A belted rider of up to 90 kg (890 N) sits in this shell, on 20 mm of glued-in foam, in an open kart that stands out in sun and rain. It rests on two steel strips, 32 mm wide and centred 95 mm each side of the middle. M8 bolts hold it there in two rows 90 mm apart. Their 8 mm square necks come down through plates on the shell's floor and reach 2 mm into it. The datum is the front bolt row at the strips' top. A roll hoop leans back at 15° behind the seat; with the seat fully back, the hoop's front face is 172 mm behind the datum at strip height. The belts are anchored to the frame. Plan for 2,000 shells a year.

At 2,000 a year a thermoforming tool pays where a large injection mould would not. I form the shell from ASA sheet, which stands up to sunlight, with a nominal wall of 5.7 mm. Forming stretches the sheet to about 1.57 times the area of the seat's opening, so it starts at 9 mm: 9 / 1.57 = 5.7 on average.

Forming wants one open skin that slides off its tool. The sides lean outward by about 7° and the edges have a 50 mm outer radius, so the sheet doesn't thin sharply there. The rim lies in one plane, from the front lip to the top of the back, and is trimmed in one pass.

The back leans at 15°, parallel to the hoop, and stays 21 mm clear of it. The floor is flat and lies on both strips. It spans 158 mm between them: 890 × 158 / 8 = 17.6 N m, over a flat 250 mm long, is about 13 MPa at 5.7 mm, and 21 if the floor thins to 4.5. ASA yields at around 40.

The four holes are 11.5 mm, because a square neck of 8 mm measures 11.3 across its corners.

The part in FreeCAD (millimetres):

```python
"""Seat shell. The origin is the middle of the rim's front edge, level with the strips' top and 140 mm ahead of the datum.
X runs to the rider's left and Y up the rim, which rises at 48 degrees to the strips."""

import FreeCAD as App
import Part
from FreeCAD import Vector

X = Vector(1, 0, 0)
Y = Vector(0, 1, 0)
SIDES = (1, -1)  # the rider's left, the rider's right
TUBE = 25
FRAME_Z = 128
DECK = FRAME_Z + TUBE / 2
BEARER_X = 95
SEAT_FRONT, SEAT_HIP, SEAT_TOP, SEAT_HALF, SEAT_R, SHELL_T = 475, 765, (886, 597), (190, 228), 50, 5.7
SEAT_BOLT_Y = (615, 705)
SEAT_RAIL_T = 6
SEAT_Z, SEAT_HOLE = DECK + SEAT_RAIL_T, 11.5
SEAT_LIP, SEAT_CREST = Vector(0, SEAT_FRONT, SEAT_Z), Vector(0, *SEAT_TOP)
SEAT = App.Placement(SEAT_LIP, App.Rotation(Y, SEAT_CREST - SEAT_LIP))  # the seat's rim; Y runs up to the top of the back
SEAT_L = (SEAT_CREST - SEAT_LIP).Length
HIP = SEAT.inverse().multVec(Vector(0, SEAT_HIP, SEAT_Z))
FLOOR = App.Rotation(Y, HIP)  # the underside of the seat, from the lip back to the hip
SEAT_BOLTS = [(side * BEARER_X, y - SEAT_FRONT) for side in SIDES for y in SEAT_BOLT_Y]


def bucket(inset):
    """The seat's outer form, less inset all round, running on above the rim: a wedge with rounded edges."""
    wing = Vector(SEAT_HALF[1] - SEAT_HALF[0], SEAT_L, 0).normalize()
    faces = [(HIP, HIP.cross(X)), (HIP, X.cross(HIP - Y * SEAT_L)),
             *((X * (side * SEAT_HALF[0]), Vector(side * wing.y, -wing.x, -0.12)) for side in SIDES)]
    form = Part.makeBox(1000, 2000, 400, Vector(-500, -1000, SEAT_R - 400))
    for point, out in faces:
        out.normalize()
        waste = Part.makeCylinder(3000, 2000, point - out * inset, out)
        form = form.cut(waste)
    edges = [edge for edge in form.Edges if edge.CenterOfMass.z < SEAT_R - 0.01]
    return form.makeFillet(SEAT_R - inset, edges)


outer, inner = bucket(0), bucket(SHELL_T)
above_rim = Part.makeBox(1000, 2000, 2 * SEAT_R, Vector(-500, -1000, 0))
bolt_holes = [
    Part.makeCylinder(
        SEAT_HOLE / 2,
        4 * SHELL_T,
        FLOOR.multVec(Vector(x, y, -2 * SHELL_T)),
        FLOOR.multVec(Vector(0, 0, 1)),
    )
    for x, y in SEAT_BOLTS
]

result = outer.cut(inner).cut(above_rim).cut(bolt_holes).removeSplitter()
Part.show(result)
```
